Fingers must be kept out of the roller chain that drives our conveyor. Design its cover.

The chain runs over a flat plate, 196 mm wide and 216 mm high. Seen from outside, with the plate's middle as datum, the two sprockets are centred at (42, 65) and (−38, −59) mm, and the chain reaches 27 mm from either centre. The lower one can move up to 4 mm away from the other, to tension the chain. Shaft ends stand 32 mm off the plate.

Two standoffs, 40 mm long with M4 threads in their ends, are already on the plate at (77, −77) and (−77, 83) mm.

The cover comes off for every chain adjustment, with one hand tool. It gets wiped wet and may be leaned on. No gap should admit a finger. We need 60 a year.

The cover is a shallow tray, laser cut and folded from 1.2 mm 304 sheet. Four straight bends need no tooling of their own, and stainless stands the wiping bare.

I give it the plate's own outline, 196 by 216 mm. The chain then passes the nearest wall with 108 − 1.2 − 65 − 27 = about 15 mm to spare, so tensioning can't bring it into contact.

The depth is 41.2 mm: the 40 mm standoffs plus the sheet. When the face rests on the standoffs, the rims just meet the plate. That closes the gap all round, and the rims help to carry anyone who leans on it. The shaft ends keep 8 mm of air.

Two 4.5 mm holes take M4 screws into the standoffs, so two screws free the whole cover. The corners are left unwelded; the opening there narrows to about 1.7 mm, too small for a finger.

The model, in OpenSCAD:

```openscad
// Chain guard, drawn from inside: the outer face lies on z = 0 about the plate's middle, the rims rise toward the plate, and x runs opposite to the view from outside.

$fn = 96;

SKIN = 1.2;
MOTOR_PLATE_AT = [-1003, 537];
MOTOR_PLATE = [196, 216];
GUARD_POSTS = [[-1080, 460], [-926, 620]];
GUARD_POST_L = 40;
CLEAR = 4.5;  // M4
eps = 0.01;


module drill(places, d, depth) {
    for (p = places)
        translate([p[0], p[1], p[2] - depth - eps])
            cylinder(d = d, h = depth + 2 * eps);
}


function arc(r, centre, angles) = [for (a = angles) centre + r * [cos(a), sin(a)]];


// Bends a leg up, at a radius of one thickness, from an edge of the blank that lies to its left.
module flange(start, end, height, t = SKIN) {
    along = end - start;
    step = 360 / $fn;
    translate([end[0], end[1], 0])
        rotate([0, 0, atan2(along[1], along[0])])
            rotate([90, 0, -90])
                linear_extrude(norm(along))
                    polygon(concat(
                        [[-t, 0]],
                        arc(2 * t, [0, 2 * t], [-90 : step : 0]),
                        [[2 * t, height], [t, height]],
                        arc(t, [0, 2 * t], [0 : -step : -90]),
                        [[-t, t]]
                    ));
}


// A folded tray, w by h outside, with legs on all four sides.
module pan(w, h, deep, t = SKIN) {
    x1 = w / 2 - 2 * t;
    y1 = h / 2 - 2 * t;
    x0 = -x1;
    y0 = -y1;
    translate([x0, y0, 0])
        cube([x1 - x0, y1 - y0, t]);
    corners = [[x0, y0], [x1, y0], [x1, y1], [x0, y1]];
    for (i = [0 : 3])
        flange(corners[i], corners[(i + 1) % 4], deep, t);
}


// Turns places (x, z) in the machine into places from the plate's middle, seen from outside.
function from_motor_plate(points) =
    [for (p = points) [MOTOR_PLATE_AT[0] - p[0], p[1] - MOTOR_PLATE_AT[1]]];


difference() {
    pan(MOTOR_PLATE[0], MOTOR_PLATE[1], GUARD_POST_L + SKIN);
    drill([for (p = from_motor_plate(GUARD_POSTS)) [-p[0], p[1], SKIN]], CLEAR, SKIN);
}
```
